Each end of a servo motor's magnet rotor needs a ring that closes the magnets in and gives somewhere to correct balance. Datum: end face of the core, z outward.

- Shaft seat 30 mm, ground. At the front a shaft collar 33 mm across stands at z = 8 and must locate the core through the ring.
- Core 62 mm across; four pegs, 3 mm across, stand 0.25 mm out of it at radius 23.
- Magnets reach 72 mm across. A glass band wound over them runs on over the ring by 2 mm.
- It must not short-circuit the magnets' field.
- Balance is corrected by adding small weights, at any angle.
- 3,000 rpm, about 100 °C.
- 40,000 a year, two a motor.

Steel would bridge the magnets' ends, so the ring is brass, which also turns and drills quickly from hollow bar. One shape fits both ends.

The rim is 4 mm thick and 71.9 mm across, 0.05 mm under the magnets, so the band runs on over it almost without a step. A 38 mm hub carries the length on to 8 mm, where it meets the shaft's collar and sets the core's place. The bore is 29.96 mm, shrunk on with 0.04 mm.

Inside radius 25 the face is relieved by 0.5 mm, because the core's pegs would otherwise hold the ring off. Twelve 4 mm holes at radius 28 lie outside that relief and over solid core. A brass plug in one weighs about 0.4 g and corrects 12 g mm; plugs in neighbouring holes share a correction that falls between them.

The model, in FreeCAD:

```python
"""Balance ring."""

import math

import FreeCAD as App
import Part
from FreeCAD import Vector

CORE_D = 62
MAGNET_T = 5
BOND = 0.05
ROTOR_D = CORE_D + 2 * MAGNET_T
INTERLOCK_D = 3
INTERLOCK_R = 23
SHRINK_FIT = 0.04  # of packs and balance rings on the shaft
RING_T, RING_L, RING_HUB, RING_RELIEF = 4, 8, 38, 0.5  # balance rings; the relief takes the last sheet's pegs
RING_FILLET = 1
RING_HOLES, RING_HOLE_D, RING_HOLE_R = 12, 4, 28  # the balancing plugs differ from rotor to rotor and are left out
CORE_SEAT_D = 30
ROTOR_BORE = CORE_SEAT_D - SHRINK_FIT

# Half a section (r, z), to revolve about z; the fillet joins the third and fourth points of the contour
RING_CONTOUR = [(RING_HUB / 2 - 0.5, RING_L), (RING_HUB / 2, RING_L - 0.5), (RING_HUB / 2, RING_T + RING_FILLET),
                (RING_HUB / 2 + RING_FILLET, RING_T), (ROTOR_D / 2 - 0.4, RING_T), (ROTOR_D / 2 - BOND, RING_T - 0.4), (ROTOR_D / 2 - BOND, 0)]
RING_RELIEF_R = INTERLOCK_R + INTERLOCK_D / 2 + 0.5
RING_BORE_CONTOUR = [(ROTOR_BORE / 2 + 0.4, RING_L), (ROTOR_BORE / 2, RING_L - 0.4), (ROTOR_BORE / 2, RING_RELIEF + 0.4), (ROTOR_BORE / 2 + 0.4, RING_RELIEF),
                     (RING_RELIEF_R, RING_RELIEF), (RING_RELIEF_R + RING_RELIEF, 0)]

corners = RING_CONTOUR[3:] + RING_BORE_CONTOUR[::-1] + RING_CONTOUR[:3]
points = [Vector(r, 0, z) for r, z in corners]
fillet_reach = RING_FILLET * (1 - math.sqrt(0.5))
fillet_middle = Vector(RING_HUB / 2 + fillet_reach, 0, RING_T + fillet_reach)
fillet = Part.Arc(points[-1], fillet_middle, points[0]).toShape()
section = Part.Face(Part.Wire(Part.makePolygon(points).Edges + [fillet]))
ring = section.revolve(Vector(0, 0, 0), Vector(0, 0, 1), 360)

holes = []
for i in range(RING_HOLES):
    angle = 2 * math.pi * i / RING_HOLES
    position = Vector(RING_HOLE_R * math.cos(angle), RING_HOLE_R * math.sin(angle), -1)
    holes.append(Part.makeCylinder(RING_HOLE_D / 2, RING_L + 2, position))

result = ring.cut(holes)
Part.show(result)
```
